A port's key turns this part by 90° to work two bolts in a wafer pod's door.
- Datum, in mm: the key's axis; depth from the door's front face.
- Key: T head 13 x 4, stem under 5.3, at most 1.7 N m. It enters upright when locked and unlocks clockwise, seen from the front.
- Two acetal latch arms, one up, one down: 6 mm pins, depth 5.7 to 9, move from 21.2 to 30 from the axis to lock. Each resists with 30 N. A push on a locked bolt must not turn the cam.
- Door: bearing bore 28.4, depth 14 to 19. Stop posts 7 across at radius 26, 60° above and below the horizontal on both sides, same depth.
- Leaf spring, 39.75 from the axis on one side: a nose 4 wide, reaching in to 35.6 when free, must hold both end positions.
- Cover at depth 2.5, floor at 19.
- Washed, dried at 60 °C. Two per door, 60,000 a year.

Two curved slots in a 3 mm disc turn the key's quarter turn into 8.8 mm of bolt travel. Each is an arc of radius 22.5 about a point 7.5 off the axis. At the locked end the pin lies in line with both centres, so a push on the bolt has no lever to turn the cam. The largest lever on the way is 7.9 mm: 2 x 30 N x 7.9 mm = 0.5 N m, which leaves room for friction and the spring.

The disc's radius of 38 keeps 3.3 mm between the slots' outer ends and the notches for the spring. The notches have 45° flanks, so turning lifts the nose out. Four of them, a quarter turn apart, let the cam go in either of two ways round.

Two pegs on the back meet the door's posts. At full torque each takes 1700 / (2 x 26) = 33 N, or under 10 MPa at its root.

PPS-GF40 is stiff and unlike the acetal that rubs on it. Injection moulding forms slots, journal and key socket together. The socket is 4.25 wide for the 4 mm head.

The model, in build123d:

```python
"""Cam."""

import math
from functools import cache
from build123d import *

CUT = Mode.SUBTRACT
DRAFT = 1
KEY_SLOT = (5.3, 14)
KEY_SOCKET = 4.25
KEY_TURN = 90
DOOR_T, PANEL, COVER_T, PLAY = 22, 3, 2.5, 0.2
TRAY = DOOR_T - PANEL
CAM_R, CAM_Z, CAM_T, JOURNAL_R = 38, 5.7, 3, 14
PIN_D, PIN_OUT, TRACK_R = 6, 30, 22.5  # the track is an eccentric arc, at dead centre when locked
STOP_R, STOP_D, STOP_CORE = 26, 7, 3.2
DETENT_W, DETENT_DEPTH = 4.2, 1.5  # the notch's floor is 0.2 wider than the nose


def outline(points, plane=Plane.XY):
    """A sketch through the points; a third number rounds that corner."""
    clockwise = sum(a[0] * b[1] - a[1] * b[0] for a, b in zip(points, points[1:] + points[:1])) < 0
    with BuildSketch(plane) as sketch:
        Polygon(*[p[:2] for p in (points[::-1] if clockwise else points)], align=None)
        for p in points:
            if len(p) == 3:
                fillet(sketch.vertices().sort_by_distance((*p[:2], 0))[0], p[2])
    return sketch.sketch


def both_sides(half):
    """Closes the +X half of an outline by its mirror image."""
    return half + [(-p[0], *p[1:]) for p in reversed(half)]


def turned(profile):
    """A solid of revolution about Z from (radius, z) points."""
    with BuildPart() as part:
        revolve(outline(profile, Plane.XZ), Axis.Z)
    return part.part


def peg(d, root, end, draft=DRAFT):
    """A round boss or cored hole, d across at its root."""
    return turned([(0, root), (d / 2, root), (d / 2 - abs(end - root) * math.tan(math.radians(draft)), end), (0, end)])


def drafted(plan, root, end, draft=DRAFT, blend=0):
    """A sketch drawn up or down from z = root, narrowing toward z = end, where blend rounds its edge."""
    with BuildPart() as part:
        extrude(plan, abs(end - root), taper=draft)
        if blend:
            fillet(part.edges().group_by(Axis.Z)[-1], blend)
    return Pos(Z=root) * (part.part if end > root else part.part.mirror(Plane.XY))


def pad(x, y, w, h, root, end, draft=DRAFT):
    """A drafted block or pocket about (x, y), w by h at its root."""
    return Pos(x, y) * drafted(outline(both_sides([(w / 2, -h / 2), (w / 2, h / 2)])), root, end, draft)


@cache
def make_cam():
    """Drawn half way through its quarter turn. The disc's front is z = 0, at depth 5.7 in the door; Z points inward."""
    front, back = COVER_T + PLAY - CAM_Z, TRAY - PLAY - CAM_Z
    with BuildPart() as part:
        with BuildSketch():
            Circle(CAM_R)
            with BuildLine(mode=Mode.PRIVATE) as track:
                CenterArc((0, PIN_OUT - TRACK_R), TRACK_R, -22, 114)
            with PolarLocations(0, 2, KEY_TURN / 2):
                SlotArc(track.edge(), PIN_D + 0.3, mode=CUT)
            # Detent notches with 45 degree flanks, a quarter turn apart
            with PolarLocations(0, 4, KEY_TURN / 2):
                add(outline(both_sides([(DETENT_W / 2, CAM_R - DETENT_DEPTH, 1), (DETENT_W / 2 + 3, CAM_R - DETENT_DEPTH + 3)])), mode=CUT)
        extrude(amount=CAM_T)
        r = JOURNAL_R
        add(turned([(r - 2, front), (r, front), (r + 0.1, 0), (r + 0.1, CAM_T), (r - 0.1, back), (r - 1.9, back), (r - 2.1, CAM_T), (r - 2.1, 0)]))
        with PolarLocations(STOP_R, 2):
            add(peg(STOP_D, CAM_T, back - 0.5, 0.6))
            add(peg(STOP_CORE, back - 0.5, CAM_T), mode=CUT)
        # The socket leaves the key's head about 1.2 degrees of play each way; it has a lead-in, and room for the stem
        w, h = KEY_SOCKET, KEY_SLOT[1]
        with PolarLocations(0, 1, KEY_TURN / 2):
            add([pad(0, 0, w + 5, h + 4.5, 0, front), pad(0, 0, w + 5, h + 4.5, CAM_T, 7)])
            add([pad(0, 0, w, h, front, 7, -0.5), peg(KEY_SLOT[0] + 0.4, 7, front, 0.5), pad(0, 0, w + 1.6, h + 1.6, front, front + 1, 42)], mode=CUT)
    return part.part


result = make_cam()
```
